Between two arms of a hexacopter, the side of the hub needs a wall that lets cooling air through and keeps rain off the electronics. Measured from the hub's centre along the middle of the bay, the hub's two plates end at 157.7 mm; they are 40 mm apart. A round spacer of 7 mm joins them at 149.7 mm. The arm brackets on both sides have flat flanks, 21 mm from arm lines that stand 30 degrees to each side of the middle. The wall carries no load beyond wind and handling, and has to go in from above before the upper plate is fitted. Make 240 a year.

The neighbours can hold this wall without a single screw. I sinter it from PA12, 2 mm thick and 39.7 mm high, so the plates trap it with 0.3 mm of play. Its ends are cut at 30 degrees to wedge between the brackets, and a 12 mm boss with a 7.3 mm bore slips down over the spacer. The face sits 1 mm inside the plates' edge.

Air enters through three slots of 2.5 x 22 mm on each side of the boss. Rain would come straight in with it, so a box stands behind each group: its back is 5 mm from the wall and 34 mm high, about 3 mm above the slots' tops. Air turns up and over it. Water hits it, runs down and leaves through an 8 mm wide notch at the foot. Slots across an upright pocket would need slides in a mould, but cost nothing extra in powder.

The model, in build123d:

```python
"""Flank panel."""

import math
from build123d import *

HUB_GAP = 40
HUB_R = 170
BEARINGS = (0, 50, 130, 180, 240, 300)  # directions of the arms from +x; the front pair is spread to clear the radar's view
GAPS = [((a + b) / 2, b - a) for a, b in zip(BEARINGS, (*BEARINGS[1:], 360))]  # middle and angle of each bay
SPACER_D = 7
SPACER_IN = 8
PANEL_T, PANEL_IN, PRINT_PLAY = 2, 1, 0.3
VENT_X, VENT_PITCH, BAFFLE_GAP, BAFFLE_T, BAFFLE_H = 14, 7, 5, 1.2, 34  # a baffle behind the vents turns rain back to a drain
LEAD_IN = 0.5
BRACKET_W = 42
Z = Vector(0, 0, 1)
UP = (Align.CENTER, Align.CENTER, Align.MIN)
CUT = Mode.SUBTRACT


def polar(r, angle):
    return r * math.cos(math.radians(angle)), r * math.sin(math.radians(angle))


def boss(at, along, d, length, mode=Mode.ADD):
    with Locations(Plane(origin=at, z_dir=along)):
        Cylinder(d / 2, length, align=UP, mode=mode)


def bore(at, along, d, length, lead_in=0):
    boss(at, along, d, length, CUT)
    if lead_in:
        with Locations(Plane(origin=at, z_dir=along)):
            Cone(d / 2 + lead_in, d / 2, lead_in, align=UP, mode=CUT)


def block(x0, x1, y0, y1, z0, z1, mode=Mode.ADD):
    with Locations(((x0 + x1) / 2, (y0 + y1) / 2, (z0 + z1) / 2)):
        Box(abs(x1 - x0), abs(y1 - y0), abs(z1 - z0), mode=mode)


def pad(plane, at, w, h, r, depth, mode=Mode.ADD, both=False):
    with BuildSketch(plane) as outline:
        with Locations(at):
            RectangleRounded(w, h, r)
    extrude(outline.sketch, depth, both=both, mode=mode)


def bay_edge(angle):
    """From the hub's centre to the plates' edge, between two arms that stand that far apart."""
    return polar(HUB_R, angle / 2)[0] + polar(BRACKET_W / 2, angle / 2)[1]


angle = GAPS[3][1]
vents = 3

face, high = PANEL_IN - bay_edge(angle), HUB_GAP - PRINT_PLAY
half = lambda y: -y * math.tan(math.radians(angle / 2)) - (BRACKET_W / 2 + PRINT_PLAY / 3) / math.cos(math.radians(angle / 2))
post = (0, SPACER_IN - bay_edge(angle), 0)
with BuildPart() as wall:
    with BuildSketch():
        Polygon((-half(face), face), (half(face), face), (half(face + PANEL_T), face + PANEL_T), (-half(face + PANEL_T), face + PANEL_T), align=None)
    extrude(amount=high)
    boss(post, Z, SPACER_D + 5, high)
    bore(post, Z, SPACER_D + PRINT_PLAY, high, LEAD_IN)
    for side in (-1, 1) if vents else ():  # cooling air
        first, last, back = VENT_X - 4, VENT_X + VENT_PITCH * (vents - 1) + 4, face + PANEL_T
        block(side * (first - BAFFLE_T), side * (last + BAFFLE_T), back, back + BAFFLE_GAP + BAFFLE_T, 0, BAFFLE_H)
        block(side * first, side * last, back, back + BAFFLE_GAP, 0, BAFFLE_H, CUT)
        pad(Plane.XZ.offset(-face), (side * (first + last) / 2, 0), 8, 4, 1.2, -PANEL_T, CUT)
        for k in range(vents):
            pad(Plane.XZ.offset(-face), (side * (VENT_X + VENT_PITCH * k), high / 2), 2.5, 22, 1.2, -PANEL_T, CUT)

result = wall.part
```
